Small servo axes in a robot arm are driven by toothed belts, HTD 5M and 9 mm wide. One of them is 500 mm long and joins two equal pulleys 190 mm apart. Every shaft is 14 mm thick, with a shoulder as datum; it ends 21.5 mm from there, with an M5 thread in its end. Its key is 5 mm wide, has round ends and stands 2 mm proud over some 15 mm. The belt runs from 12 to 21 mm off the shoulder, over housing walls that rise to 2.5 mm. It must go on sideways with the pulley already on its shaft. Peak torque is 3 N m, top speed 3,200 rpm. Each robot has five, so the year's need is 1,500.

The belt sets the tooth count: (500 − 2 × 190) / 5 = 24 teeth, 37.06 mm over the tips.

The key's round ends carry nothing, which leaves 15 − 5 = 10 mm of its length. It presses on the hub with 3 N m / 7 mm = 430 N over 2 x 10 mm, or 21.5 MPa. Aluminium 6061-T6 takes that easily and keeps inertia low. The piece is turned, its keyway broached and its tooth gaps milled.

A 24 mm hub, 9.5 mm long, carries the belt clear of the housing walls. Over the keyway it still has 2.7 mm of wall. Then comes a flange of 42 mm, which stands 0.8 mm above the belt's back. The teeth run from 11 to 22 mm, 1 mm past the belt on each side.

The outer end has no flange, so the belt slips on sideways. At 22 mm the pulley stands 0.5 mm past the shaft, so a plate under the end screw clamps it against the shoulder. On four of the five pulleys this plate must be a disc of 42 mm, 2.5 mm thick: it goes on after the belt and is its second flange, without which the belt can run off and let the axis drop. The fifth pulley slides into its belt and has a plate of only 24 mm; there the mating pulley has its flange on the open side.

CAD program (build123d, mm):

```python
"""Pulley."""

import math
from typing import NamedTuple
from build123d import *

LEAD_IN = 0.6  # default chamfer; this piece takes 0.3


class Servo(NamedTuple):
    """Catalogue sizes of an AC servo motor with brake and encoder."""
    square: float
    flange: float
    pilot: float
    pilot_high: float
    circle: float
    screw: int
    body: float
    cap: float
    length: float
    shaft: float
    shoulder: float
    shaft_length: float
    key: float
    plugs: list  # each: its distance behind the flange, its size, how far from the axis it ends


SMALL = Servo(60, 7, 50, 3, 70, 5, 120, 50, 145, 14, 8.5, 30, 5, [(105, 14, 40), (133, 12, 40)])
BELT_PITCH = 5
PITCH_LINE = 0.57
TOOTH_GAP, TOOTH_DEEP = 3.2, 2.2
PULLEY_TEETH = 24
PULLEY_HUB = 24
PULLEY_FLANGE = 42
PULLEY_FLANGE_AT = 9.5
PULLEY_TEETH_FROM = 11
PULLEY_LENGTH = 22


def outline(points):
    """A polygon; a third number rounds that corner."""
    with BuildSketch() as sketch:
        flat = [p[:2] for p in points]
        clockwise = sum((b[0] - a[0]) * (b[1] + a[1]) for a, b in zip(flat, flat[1:] + flat[:1])) > 0
        Polygon(*(flat[::-1] if clockwise else flat), align=None)
        for x, y, radius in (p for p in points if len(p) > 2):
            fillet(sketch.vertices().sort_by_distance((x, y, 0))[0], radius)
    return sketch.sketch


def oblong(size, radius=0, at=(0, 0)):
    with BuildSketch() as sketch, Locations(at):
        RectangleRounded(*size, radius) if radius else Rectangle(*size)
    return sketch.sketch


def broken(points, size=LEAD_IN, beyond=0):
    """A turned profile, counter-clockwise in (r, z), with its outside corners chamfered beyond a radius."""
    out = []
    for a, b, c in zip(points[-1:] + points[:-1], points, points[1:] + points[:1]):
        u, v = Vector(*b) - Vector(*a), Vector(*c) - Vector(*b)
        if b[0] > beyond and min(u.length, v.length) > 0.7 and u.cross(v).Z > 0.99 * u.length * v.length:
            cut = min(size, round(min(u.length, v.length) / 3, 1))
            out += [tuple(Vector(*b) - u.normalized() * cut)[:2], tuple(Vector(*b) + v.normalized() * cut)[:2]]
        else:
            out.append(b)
    return out


def stepped(start, outside, inside=()):
    """A turned profile from z = start: outside and inside are (diameter, the z that it runs to)."""
    def side(steps):
        return [(d / 2, z) for (d, end), begin in zip(steps, [start] + [s[1] for s in steps]) for z in (begin, end)]
    points = side(outside) + side(inside or [(0, outside[-1][1])])[::-1]
    return [p for k, p in enumerate(points) if p[0] or points[k - 1][0] or points[(k + 1) % len(points)][0]]


def spin(profile, place=Location(), mode=Mode.ADD):
    """Revolves an (r, z) profile about the z axis of a frame."""
    revolve((place * Plane.XZ.location * outline(profile)).faces(), Axis.Z.located(place), mode=mode)


def draw(sketch, start, end, place=Location(), draft=0, mode=Mode.ADD):
    """Extrudes a sketch along the z axis of a frame; with draft it narrows toward its end."""
    faces = [face if end > start else -face for face in (place * Pos(0, 0, start) * sketch).faces()]
    extrude(Sketch(faces), abs(end - start), taper=draft, mode=mode)


def cut(sketch, start, end, place=Location(), draft=0):
    draw(sketch, start, end, place, draft, Mode.SUBTRACT)


def pulley_diameter(teeth):
    return round(teeth * BELT_PITCH / math.pi - 2 * PITCH_LINE, 2)


def pulley_gaps(teeth):
    with BuildSketch() as sketch, PolarLocations(pulley_diameter(teeth) / 2, teeth):
        SlotOverall(2 * TOOTH_DEEP, TOOTH_GAP)
    return sketch.sketch


def key_top(shaft, key):
    """How far from the axis a DIN 6885 keyway ends in the hub."""
    return shaft / 2 + {3: 1.4, 5: 2.3, 6: 2.8}[key]


def keyway(shaft, key):
    return oblong((key_top(shaft, key), key), at=(key_top(shaft, key) / 2, 0))


PULLEY = broken(stepped(0, [(PULLEY_HUB, PULLEY_FLANGE_AT), (PULLEY_FLANGE, PULLEY_TEETH_FROM), (pulley_diameter(PULLEY_TEETH), PULLEY_LENGTH)], [(SMALL.shaft, PULLEY_LENGTH)]), 0.3)

with BuildPart() as pulley:
    spin(PULLEY)
    cut(pulley_gaps(PULLEY_TEETH), PULLEY_TEETH_FROM, PULLEY_LENGTH)
    cut(keyway(SMALL.shaft, SMALL.key), 0, PULLEY_LENGTH)

result = pulley.part
```
